The lead screw that raises a robot's camera head is held at its lower end by two angular-contact bearings, 10 x 26 x 8 mm each, stacked on the screw's axis, and this part ties them to an upright spine. The spine's milled face is 52 mm behind the axis and 40 mm wide. Seen from the front and from the part's mid-height, it has 6.6 mm holes at 11 mm left, 3 up and 11 right, 3 down, and 4 mm dowel holes at 13 left, 6.5 down and 13 right, 6.5 up. A cover plate with screws on a 30 mm square closes the bearings from above, and a locknut with a 15 mm collar reaches the inner rings from below. The drive pushes up to 500 N either way, the screw must stay parallel to a rail on the same spine, and 60 a year are built.

Alignment decides the process. The bearing bore must stand parallel to the face that meets the spine, so the block is milled from solid 6061.

It is 44 mm wide, 20 high and reaches from 22 mm ahead of the axis back to the spine. The seat is 25.98 mm in diameter and 16 deep, a press fit for both bearings. A 4 mm lip carries them from below, with a 22 mm hole that lets the locknut's collar through. Four M3 threads on top take the cover.

At 500 N the moment at the spine is 500 x 52 = 26,000 Nmm. Over the 44 x 20 mm section that is about 9 MPa. The more heavily loaded of the two M6 screws sees roughly 1.6 kN, which suits threads 14 mm deep.

Two reamed 4 mm holes take the dowels, so the block returns to the same position after service without being aligned again.

CAD program (CadQuery, mm):

```python
"""Thrust block. The lead screw's axis is z, the underside is at z = 0 and the spine is toward +y; heights in THRUST_SCREWS and THRUST_DOWELS count from mid-height."""

import cadquery as cq

SPINE_Y = 52
THRUST_H = 20
THRUST_W = 44
COVER_HOLES = 30
THRUST_SEAT = 25.98
THRUST_SCREWS = [(-11, 3), (11, -3)]
THRUST_DOWELS = [(-13, -6.5), (13, 6.5)]
DOWEL_D = 4
PITCH = {2: 0.4, 2.5: 0.45, 3: 0.5, 4: 0.7, 5: 0.8, 6: 1.0, 8: 1.25}


def turned(profile):
    return cq.Workplane("XZ").polyline(profile).close().revolve(360, (0, 0, 0), (0, 1, 0))


def drilled(places, profile):
    """One turned cutter at each point of a workplane, going down from it."""
    cutter = turned(profile).val()
    return places.eachpoint(lambda loc: cutter.moved(loc), True)


def tapped(m, depth):
    """Half section of a blind thread with its core hole."""
    core, end = (m - PITCH[m]) / 2, depth + 3 * PITCH[m]
    return [(m / 2, 0), (m / 2, -depth), (core, -depth), (core, -end), (0, -end - 0.6 * core)]


def tap(m, places, depth):
    return drilled(places, [(0, 0), *tapped(m, depth)])


def ream(d, places, depth):
    """A blind reamed hole with the end of its pilot."""
    core = d / 2 - 0.15
    return drilled(places, [(0, 0), (d / 2, 0), (d / 2, -depth), (core, -depth), (core, -depth - 1), (0, -depth - 1 - 0.6 * core)])


def make_thrust_block():
    top = cq.Workplane("XY", origin=(0, 0, THRUST_H))
    # Local y points down on the spine face
    spine = cq.Workplane(cq.Plane(origin=(0, SPINE_Y, THRUST_H / 2), xDir=(1, 0, 0), normal=(0, 1, 0)))

    housing = (
        cq.Workplane("XY")
        .box(THRUST_W, SPINE_Y + THRUST_W / 2, THRUST_H, centered=(True, False, False))
        .translate((0, -THRUST_W / 2, 0))
        .edges("|Z")
        .fillet(3)
    )
    bore = turned([
        (0, 0),
        (11, 0),
        (11, THRUST_H - 16),
        (THRUST_SEAT / 2, THRUST_H - 16),
        (THRUST_SEAT / 2, THRUST_H - 0.5),
        (THRUST_SEAT / 2 + 0.5, THRUST_H),
        (0, THRUST_H),
    ])
    return (
        housing.cut(bore)
        .cut(tap(3, top.rarray(COVER_HOLES, COVER_HOLES, 2, 2), 8))
        .cut(tap(6, spine.pushPoints([(x, -z) for x, z in THRUST_SCREWS]), 14))
        .cut(ream(DOWEL_D, spine.pushPoints([(x, -z) for x, z in THRUST_DOWELS]), 9))
    )


result = make_thrust_block()
```
